- Cross member near the front of a walk-in machine's welded steel base. It carries the floor and the front end of a work table.
- Datum: middle of the beam, at the underside of the floor plate.
- Ends: welded to two base walls. Their inner faces cross the beam's centre line at ±1,061 mm and lean 35° from square, wider apart toward the rear.
- Front side: two 100 mm square tubes butt on at ±400 mm. Rear side: two more at ±420 mm. All have their tops at the datum height.
- Floor plate: 5 mm steel, held by M5 screws at -750, 0 and 750 mm.
- Load: 2,000 N at the middle (two people), plus 1,000 N at each rear tube.
- Height available below the floor plate: 277 mm. Cables run along the ground underneath.
- 25 a year.

The beam spans 2.12 m between slanted walls and has to offer flat faces to four butting tubes. A 100 x 100 x 5 mm square tube in S235 matches their height, so all the tops lie level under the floor.

The load makes 2,000 x 2.12/4 + 1,000 x 0.64 = 1,700 N m. With a section modulus of about 54,000 mm³ that is 31 N/mm², far below yield.

Both ends are sawn at 35°, so the rear edge reaches 70 mm farther than the front edge at each end, and the ends lie flat on the walls. The 5 mm wall gives an M5 thread six turns, so the three floor screws go straight into the top face without inserts. These holes are drilled in a jig. The beam is powder-coated with the finished base. It leaves 177 mm of the available height free for cables.

The part in CadQuery (millimetres):

```python
"""Front beam. The origin is the centre of the tube, 50 mm below the floor plate's underside; x runs along the beam and y to the front."""

from math import cos, radians, tan
import cadquery as cq

FRONT_X = -1430
WIDTH = 2805
CORNER_CUT, CORNER_ANGLE = 955, 35
CORNER_DEPTH = CORNER_CUT * tan(radians(CORNER_ANGLE))
FRONT_WALL = WIDTH - 2 * CORNER_DEPTH
SKIRT_W = 100
SKIRT_PROUD = 7
BEAM, BEAM_WALL, BEAM_R = 100, 5, 8
FRONT_BEAM_X = -800
FRONT_SCREW_Y = (-750, 0, 750)

SLOPE = tan(radians(CORNER_ANGLE))
SHIFT = (SKIRT_W - SKIRT_PROUD) / cos(radians(CORNER_ANGLE))
FRONT_BEAM_L = 2 * (FRONT_WALL / 2 + (FRONT_BEAM_X - FRONT_X) * SLOPE - SHIFT)


def bar(size, radius):
    """Square bar along x with rounded corners, long enough for the mitres."""
    return cq.Workplane("XY").box(FRONT_BEAM_L + 2 * BEAM, size, size).edges("|X").fillet(radius)


# mitres seen along z
a = BEAM * SLOPE
mitres = (
    cq.Workplane("XY")
    .polyline([
        (-FRONT_BEAM_L / 2 - a, -BEAM),
        (FRONT_BEAM_L / 2 + a, -BEAM),
        (FRONT_BEAM_L / 2 - a, BEAM),
        (-FRONT_BEAM_L / 2 + a, BEAM),
    ])
    .close()
    .extrude(BEAM, both=True)
)

beam = (
    bar(BEAM, BEAM_R)
    .cut(bar(BEAM - 2 * BEAM_WALL, BEAM_R - BEAM_WALL))
    .intersect(mitres)
)

screw_holes = (
    cq.Workplane("XY", origin=(0, 0, BEAM / 2))
    .pushPoints([(y, 0) for y in FRONT_SCREW_Y])
    .circle(5 / 2)
    .extrude(-BEAM_WALL)
)

result = beam.cut(screw_holes)
```
